Six thin wires hang down through a turning gear in a robot's neck and then run to a circuit board. Keep them away from the gear's teeth and screws, and hold them where their twist should end. Datum: gear axis and the board's top; x, y, z in mm.

- Gear: tip radius 16, teeth's underside z 4.7, web's underside z 5.3. Screw heads lie between radii 5.4 and 9.2, down to z 3.6.
- Pinion: tip radius 8.8, axis at (0, 23.2).
- Deck: underside z 4.8 outside radius 16.45. Its screw boss at (−2.6, −19.7) ends at z 3.3.
- Fixed tabs of the side covers leave a circle of radius 17.65.
- Wires: 0.6 each, bundle 1.8 across, leaving toward +x; their plug is 7 x 2.8.
- The gear turns 175 degrees each way.
- Yearly need: 50,000.

A shallow dish under the gear separates it from the wires. It is ABS, injection moulded with 1.1 mm floor and rim. At 17.5 mm radius it drops into the circle between the tabs, which centre it, so one screw in an ear is enough. The rim reaches up to the deck, and a round cut lets the pinion through.

In the middle a collar of 8 mm bore passes the plug. It rises to 0.3 mm below the gear's web, inside the ring of screw heads, so no wire can slip sideways into them.

Two ribs underneath, 1.6 mm apart, squeeze the taped bundle on its way out. The circuit board closes this grip from below. It would not hold loose wires: they settle two wide and three high, 1.2 x 1.8 mm, in a slot of 1.6 x 2.2 mm, and the twist could work on to the board's socket. So the wires get a wrap of cloth tape where the ribs take them, 5 mm long and 2.4 mm across, which follows the plug through the collar. Even settled, the bundle is then 1.8 x 2.4 mm, 0.2 mm over the slot each way, and the twist ends there. Two short legs stop 0.1 mm above the board and keep the dish from tipping about its single screw.

CAD program (FreeCAD, mm):

```python
"""Gear guard. The underside of its floor at z = 0, which is 2.2 above the board's top. It keeps the neck's wires from the pan gear and its screws, and grips them where their twist ends."""

import math
import FreeCAD as App
import Part
from FreeCAD import Vector

Z = Vector(0, 0, 1)
SIDES = (1, -1)
WALL = 1.6
CLEAR = 2.3
BOSS = 4.2
PCB = 1
GAP = 0.1  # at seams
END_PLAY = 0.3
LEAD_IN = 0.3
HEAD_Z = 55
NECK_GRIP = 1.6
HUB_BORE = 8
HUB_Z = -20.3
HUB_FLOOR = 1.4
MODULE = 0.8
GEAR_TEETH = 38
PINION_TEETH = 20
PINION_Y = MODULE * (GEAR_TEETH + PINION_TEETH) / 2
GUARD_R, GUARD_Z, GUARD_T, GUARD_BORE = 17.5, 30.2, 1.1, HUB_BORE  # the neck's plug (JST SH, 6 ways, 7 x 2.8) passes hub, gear and guard
GUARD_SCREW, GUARD_LEGS, GUARD_GRIP = (-2.6, -19.7), [(s * 13.8, 7.5) for s in SIDES], (5, 10)
DECK_Z = 34.4
DECK_UNDER = DECK_Z - WALL
BOARD_Z = 27
BOARD_TOP = BOARD_Z + PCB


def slope(degrees):
    return math.tan(math.radians(degrees))


def rod(at, way, d, length, draft=0):
    """A post or a hole, d across at `at`, that narrows along `way` by the draft (widens, if negative)."""
    if draft:
        return Part.makeCone(d / 2, d / 2 - length * slope(draft), length, Vector(*at), way)
    return Part.makeCylinder(d / 2, length, Vector(*at), way)


def lead_in(at, way, d):
    """The chamfer at the mouth of a bore."""
    return rod(at, way, d + 2 * LEAD_IN, 2 * LEAD_IN, 45)


rim, legs = DECK_UNDER - GUARD_Z, GUARD_Z - BOARD_TOP - GAP
collar = HEAD_Z + HUB_Z - HUB_FLOOR - END_PLAY - GUARD_Z

guard = rod((0, 0, 0), Z, 2 * GUARD_R, rim)
guard = guard.cut(rod((0, 0, GUARD_T), Z, 2 * (GUARD_R - GUARD_T), rim))
guard = guard.fuse(rod((0, 0, 0), Z, GUARD_BORE + 2 * GUARD_T, collar)).removeSplitter()

# the screw's ear
x, y = GUARD_SCREW
width, depth = BOSS + 0.4, BOSS + 2.8
ear = Part.makeBox(width, depth, GUARD_T, Vector(x - width / 2, y + 1.2 - depth / 2, 0))
ear = ear.makeFillet(2, [e for e in ear.Edges if e.BoundBox.ZLength > GUARD_T / 2])
ear = ear.cut(rod((x, y, -1), Z, CLEAR, GUARD_T + 2))
guard = guard.fuse(ear).removeSplitter()

guard = guard.cut(rod((0, 0, -5), Z, GUARD_BORE, 10))
guard = guard.cut(lead_in((0, 0, 0), Z, GUARD_BORE + 0.2))
guard = guard.cut(rod((0, PINION_Y, -1), Z, MODULE * (PINION_TEETH + 2) + 1, 5))

# the grip, for the wires in their wrap of tape, 2.4 across, which the power board closes, and two legs
feet = []
for s in SIDES:
    middle = s * (NECK_GRIP + GUARD_T) / 2
    corner = Vector(GUARD_GRIP[0], middle - GUARD_T / 2, -legs)
    feet.append(Part.makeBox(GUARD_GRIP[1] - GUARD_GRIP[0], GUARD_T, legs, corner))
for x, y in GUARD_LEGS:
    feet.append(rod((x, y, -legs), Z, 2 * 0.8, legs))
guard = guard.multiFuse(feet).removeSplitter()

result = guard
Part.show(result)
```
